A cast pump housing has a window into its water jacket. This cover shuts the window and is also the body of the thermostatic valve through which the water leaves. Datum: the housing's flat top is z = 0, the window's centre x = y = 0.
- Window: 58 × 44 mm with round ends, long in x. M5 threads at x ±32, y ±38. The flat reaches y ±50. Seal: 3 mm cord.
- Valve insert, on a vertical axis at x 7: a cage with an M36 × 1.5 thread 9 mm long, whose 40 mm collar stops at z 0. Its 25 mm disc closes upward at z 14.
- Above the disc stand a 13 mm collar and a 7 mm neck, to z 26. A 3 mm piston reaches z 31 and pushes up with at most 220 N.
- Outlet: G1/8 facing −y, at x 7, y −41, z 24, for a fitting with a 16 mm washer.
- Treated water, 5 bar, up to 90 °C. Height available: 40 mm.
- 1,000 a year.

Water stands on this part all its life, so it is 304 stainless. A flat plate with a hollow dome and a side port would waste most of a solid block. I investment-cast it with the dome cored, and mill the joint, seat, threads and outlet.

The plate is 88 × 92 × 6 mm. At 5 bar the area within the seal groove's outer edge lifts with 3,670 mm² × 0.5 = 1.8 kN, or 460 N on each M5 screw.

The dome tapers from 48 to 34 mm and is 35 mm high. It leaves nearly 4 mm of wall round the M36 thread. The seat opening is 20 mm, so the 25 mm disc laps it by 2.5 mm all round and the 13 mm collar still passes.

The roof is at z 29, with a 3.2 mm pocket 2 mm deep that centres the piston. Above the pocket 4 mm of metal remain. The outlet's boss runs down into the plate, which makes it stiff and leaves no undercut. Its face is spot-faced to 19 mm for the fitting's washer.

CAD program (FreeCAD, mm):

```python
"""Upper jacket cover. Its dome is the body of the thermostatic valve, by which the water leaves."""

import FreeCAD as App
import Part
from FreeCAD import Vector

WINDOW, WINDOW_SEAL, LID, LID_T = (58, 44), (70, 56), (88, 92), 6
LID_SCREWS = [(x, y) for x in (-32, 32) for y in (-38, 38)]
DOME_X, DOME_D, DOME_TOP_D, DOME_H = (WINDOW[1] - WINDOW[0]) / 2, 48, 34, 35
DOME_SEAT_D, DOME_SEAT_Z, DOME_ROOF_Z = 20, 14, 29
DOME_PORT_Y, DOME_PORT_Z, DOME_PORT_BORE, DOME_PORT_SPOT = -41, 24, 7, (19, 1)  # the outlet's fitting turns clear of the cover's edge and the housing
CAGE_THREAD = 36
CAGE_THREAD_L = 9
PISTON_POCKET = (3.2, 2)
G18 = 9.73
G18_CORE = 8.8
G18_L = 9.5
FINE_PITCH = 1.5
GROOVE_W, GROOVE_DEPTH = 4, 2.3  # for a cord of 3, ISO 3601-2
CLEAR = {3: 3.4, 4: 4.5, 5: 5.5, 6: 6.6, 8: 9, 10: 11}
PY = Vector(0, 1, 0)
NY = Vector(0, -1, 0)
PZ = Vector(0, 0, 1)


def drill(shape, places, along, d, depth, point=False):
    for p in places:
        shape = shape.cut(Part.makeCylinder(d / 2, depth, p, along))
        if point:
            shape = shape.cut(Part.makeCone(d / 2, 0, 0.3 * d, p + along * depth, along))
    return shape


def inside_corners(part):
    """A casting wants these rounded."""
    corners = []
    for edge in part.Edges:
        c = edge.CenterOfMass
        # around the foot of the dome and its port, but not the rim of the lid
        foot = abs(c.z - LID_T) < 1e-3 and abs(c.x) < LID[0] / 2 - 4 and abs(c.y) < LID[1] / 2 - 1
        # where the port's boss meets the dome
        joint = c.z > LID_T + 1e-3 and -DOME_D / 2 < c.y < -DOME_TOP_D / 2 + 2
        if foot or joint:
            corners.append(edge)
    return corners


def at_z(z, places):
    return [Vector(x, y, z) for x, y in places]


def slot(length, width, height):
    r = width / 2
    c = length / 2 - r
    outline = Part.Wire([
        Part.LineSegment(Vector(-c, -r, 0), Vector(c, -r, 0)).toShape(),
        Part.Arc(Vector(c, -r, 0), Vector(c + r, 0, 0), Vector(c, r, 0)).toShape(),
        Part.LineSegment(Vector(c, r, 0), Vector(-c, r, 0)).toShape(),
        Part.Arc(Vector(-c, r, 0), Vector(-c - r, 0, 0), Vector(-c, -r, 0)).toShape(),
    ])
    return Part.Face(outline).extrude(Vector(0, 0, height))


def oval_groove(shape, length, width):
    """For an O-ring, sunk into the underside."""
    outer = slot(length + GROOVE_W, width + GROOVE_W, GROOVE_DEPTH)
    inner = slot(length - GROOVE_W, width - GROOVE_W, GROOVE_DEPTH)
    return shape.cut(outer.cut(inner))


def pipe_port(shape, places, along):
    """G1/8, ISO 228."""
    shape = drill(shape, places, along, G18_CORE, G18_L + 3, point=True)
    return drill(shape, places, along, G18, G18_L)


def jacket_cover_blank():
    plate = Part.makeBox(LID[0], LID[1], LID_T, Vector(-LID[0] / 2, -LID[1] / 2, 0))
    return plate.makeFillet(8, [e for e in plate.Edges if e.BoundBox.ZLength > LID_T / 2])


def jacket_cover_joint(shape):
    shape = oval_groove(shape, *WINDOW_SEAL)
    return drill(shape, at_z(0, LID_SCREWS), PZ, CLEAR[5], LID_T)


DOME_MOUTH, DOME_PORT = Vector(DOME_X, 0, 0), Vector(DOME_X, DOME_PORT_Y, DOME_PORT_Z)


def upper_jacket_cover_casting():
    dome = Part.makeCone(DOME_D / 2, DOME_TOP_D / 2, DOME_H, DOME_MOUTH, PZ)
    dome = dome.makeFillet(2, [max(dome.Edges, key=lambda e: e.CenterOfMass.z)])

    r = (DOME_PORT_SPOT[0] - 1) / 2
    left, right = DOME_X - r, DOME_X + r
    outline = Part.Wire([
        Part.LineSegment(Vector(left, 0, 0), Vector(right, 0, 0)).toShape(),
        Part.LineSegment(Vector(right, 0, 0), Vector(right, 0, DOME_PORT_Z)).toShape(),
        Part.Arc(Vector(right, 0, DOME_PORT_Z), Vector(DOME_X, 0, DOME_PORT_Z + r), Vector(left, 0, DOME_PORT_Z)).toShape(),
        Part.LineSegment(Vector(left, 0, DOME_PORT_Z), Vector(left, 0, 0)).toShape(),
    ])
    boss = Part.Face(outline).extrude(NY * (DOME_PORT_SPOT[1] - DOME_PORT_Y))

    body = dome.fuse(boss).removeSplitter()
    body = body.fuse(jacket_cover_blank()).removeSplitter()
    return body.makeFillet(1, inside_corners(body))


part = upper_jacket_cover_casting()
part = jacket_cover_joint(part)
for d, depth in ((CAGE_THREAD, CAGE_THREAD_L + 2), (CAGE_THREAD - FINE_PITCH, DOME_SEAT_Z), (DOME_SEAT_D, DOME_ROOF_Z)):
    part = drill(part, [DOME_MOUTH], PZ, d, depth)
part = drill(part, [Vector(DOME_X, 0, DOME_ROOF_Z)], PZ, *PISTON_POCKET)
part = drill(part, [DOME_PORT], NY, *DOME_PORT_SPOT)
part = pipe_port(part, [DOME_PORT], PY)
part = drill(part, [DOME_PORT], PY, DOME_PORT_BORE, -DOME_PORT_Y)

result = part
Part.show(result)
```
